A robotic mower charges through two contacts in its nose, and we need 60,000 of them a year. Measured from the point midway between its two M3 threaded inserts, which stand 30 mm apart across the mower in flat boss tops, a sprung dock prong arrives from the front on the centreline with its underside 10 mm up, gives way upward, slides rearward, presses down with 5 N and passes 7 A. One insert's screw also holds a 6 mm wide ring terminal; the screw heads are 5.6 mm across and must be reached from straight above, in a place that gets rain and wet grass.

The prong has to meet a smooth ramp well above the screws, so I fold one strip of 0.76 mm brass into a foot and a tongue over it. The tongue's top lies 10.8 mm up, so it lifts the prong by 0.8, and its front edge is rounded to 3.3 mm so that the prong rides over it. At 20 mm wide it fits between the screw heads with 2.2 mm to spare on each side, so a driver passes straight down.

With 5 N at the tongue's free end, about 19 mm behind the nose, the bend sees 5 x 19 / (20 x 0.76² / 6) = 49 MPa, which is low for this brass. The 8 mm foot keeps 3.5 mm² beside a 3.4 mm hole, or 2 A/mm² at 7 A.

At 60,000 a year a progressive die pierces, bends and cuts it off in one run. Nickel plating protects it from the wet.

CAD program (FreeCAD, mm):

```python
"""Charging contact. A foot for the screws and the terminal, and a tongue folded back over it: the dock's prong rides up its nose, high above them."""

import math
import FreeCAD as App
import Part
from FreeCAD import Vector

SMALL_CLEAR = 3.4
CONTACT_PITCH = 30
CONTACT_T = 0.76
CONTACT_FOOT, CONTACT_TONGUE, CONTACT_NOSE, CONTACT_H, CONTACT_BEND = (8, 39), (19, 20), 8, 10, 2.5


def plate(length, width, thickness):
    return Part.makeBox(length, width, thickness, Vector(-length / 2, -width / 2, 0))


(length, width), t, r, h, nose = CONTACT_TONGUE, CONTACT_T, CONTACT_BEND, CONTACT_H, -CONTACT_NOSE
bend_x = nose + t + r


def line(x0, z0, x1, z1):
    return Part.LineSegment(Vector(x0, -width / 2, z0), Vector(x1, -width / 2, z1)).toShape()


def bend(z, radius, start, end):
    """An arc about (bend_x, z), between two angles in degrees."""
    angles = [math.radians(a) for a in (start, (start + end) / 2, end)]
    points = [Vector(bend_x + radius * math.cos(a), -width / 2, z + radius * math.sin(a)) for a in angles]
    return Part.Arc(*points).toShape()


profile = Part.Wire([
    line(0, 0, bend_x, 0),
    bend(t + r, r + t, 270, 180),
    line(nose, t + r, nose, h - r),
    bend(h - r, r + t, 180, 90),
    line(bend_x, h + t, nose + length, h + t),
    line(nose + length, h + t, nose + length, h),
    line(nose + length, h, bend_x, h),
    bend(h - r, r, 90, 180),
    line(nose + t, h - r, nose + t, t + r),
    bend(t + r, r, 180, 270),
    line(bend_x, t, 0, t),
    line(0, t, 0, 0),
])
tongue = Part.Face(profile).extrude(Vector(0, width, 0))

contact = plate(*CONTACT_FOOT, t).fuse(tongue).removeSplitter()
for y in (-CONTACT_PITCH / 2, CONTACT_PITCH / 2):
    contact = contact.cut(Part.makeCylinder(SMALL_CLEAR / 2, t + 2, Vector(0, y, -1)))

result = contact
Part.show(result)
```
